One post stands at each corner of a load trolley, holds its side walls and ties the bottom rails together. Heights are from the post's lower end.

- An end rail, 40 mm square, butts against one side with its axis 20 mm up. It has an M8 thread in its end.
- A side rail, also 40 mm square, meets the neighbouring side at the same level, through an M8 corner bracket on top.
- Wall panels lie on the two outer sides and reach 361 mm up. They are held by M8 screws at 64 and 343 mm.
- Cartons reach 435 mm; keep the post below that.
- Up to a quarter of the 500 kg payload, 1230 N, passes through the corner. In a stop the load pushes 63 N against each post, 220 mm above the rail's axis.

Annual need: 120.

Every face of this post has something bolted to it with M8, so I use 40 × 40 slot profile in aluminium 6063. Panels and bracket take slot nuts, and the only machined feature is one hole.

That hole is 9 mm, drilled right across, 20 mm from the lower end. A screw through it pulls the post against the end rail's thread. If the clamping slipped, 1230 N on an M8 screw would be 1230 / 36.6 = 34 MPa in shear.

The stopping push bends the post with 63 × 0.22 = 14 N m. Even if only the slot lips count, about 3400 mm³, that is 4 MPa.

The post is sawn to 370 mm, which stands 9 mm above the panels and well below the cartons' tops. It is anodised after drilling.

The part in build123d (millimetres):

```python
"""Trolley post. z runs up from the middle of its length, so its lower end is at z = -185."""

from build123d import *

CLEAR = {3: 3.4, 4: 4.5, 5: 5.5, 6: 6.6, 8: 9}
BAR, SLOT, LIP, SLOT_WIDE, SLOT_DEEP = 40, 10.2, 4.5, 20.2, 12.5
BAR_R, BAR_CORE, BAR_WEB, BAR_VOID, BAR_WALL = 1.5, 6.8, 2, 6, 2
CORE_THREAD = 24  # M8 in the rails' ends
TROLLEY_POST_L = 370
UP = (Align.CENTER, Align.CENTER, Align.MIN)


def outline(points, plane=Plane.XY):
    """A closed figure of straight lines, as a sketch."""
    with BuildSketch(plane) as figure:
        with BuildLine():
            Polyline(*points, close=True)
        make_face()
    return figure.sketch


def rods(points, d, low, high):
    """Upright round bars: holes where they are subtracted, bosses where they are added."""
    with BuildPart() as bars:
        with Locations(*[(x, y, low) for x, y in points]):
            Cylinder(d / 2, high - low, align=UP)
    return bars.part


def slotted_square(size, opening, lip, wide, deep, web, core):
    half = size / 2
    with BuildSketch() as section:
        RectangleRounded(size, size, BAR_R)
        groove = [(half, opening / 2), (half - lip, opening / 2), (half - lip, wide / 2), (wide / 2 + web, wide / 2), (half - deep, half - deep - web)]
        with PolarLocations(0, 4):
            add(outline(groove + [(x, -y) for x, y in groove[::-1]]), mode=Mode.SUBTRACT)
        Circle(core / 2, mode=Mode.SUBTRACT)
    return section.sketch


def bar_section():
    """Slot profile 40 x 40, slot 10, with a hollow in each corner."""
    with BuildSketch() as section:
        add(slotted_square(BAR, SLOT, LIP, SLOT_WIDE, SLOT_DEEP, BAR_WEB, BAR_CORE))
        with GridLocations(BAR - 2 * BAR_WALL - BAR_VOID, BAR - 2 * BAR_WALL - BAR_VOID, 2, 2):
            RectangleRounded(BAR_VOID, BAR_VOID, 1, mode=Mode.SUBTRACT)
    return section.sketch


length = TROLLEY_POST_L
tapped = False
cross_holes = ((BAR - TROLLEY_POST_L) / 2,)

with BuildPart() as rail:
    extrude(bar_section(), amount=length / 2, both=True)
    if tapped:
        add(rods([(0, 0)], 8, length / 2 - CORE_THREAD, length / 2), mode=Mode.SUBTRACT)
        add(rods([(0, 0)], 8, -length / 2, CORE_THREAD - length / 2), mode=Mode.SUBTRACT)
    for z in cross_holes:
        with Locations((0, 0, z)):
            Cylinder(CLEAR[8] / 2, BAR, rotation=(0, 90, 0), mode=Mode.SUBTRACT)

result = rail.part
```
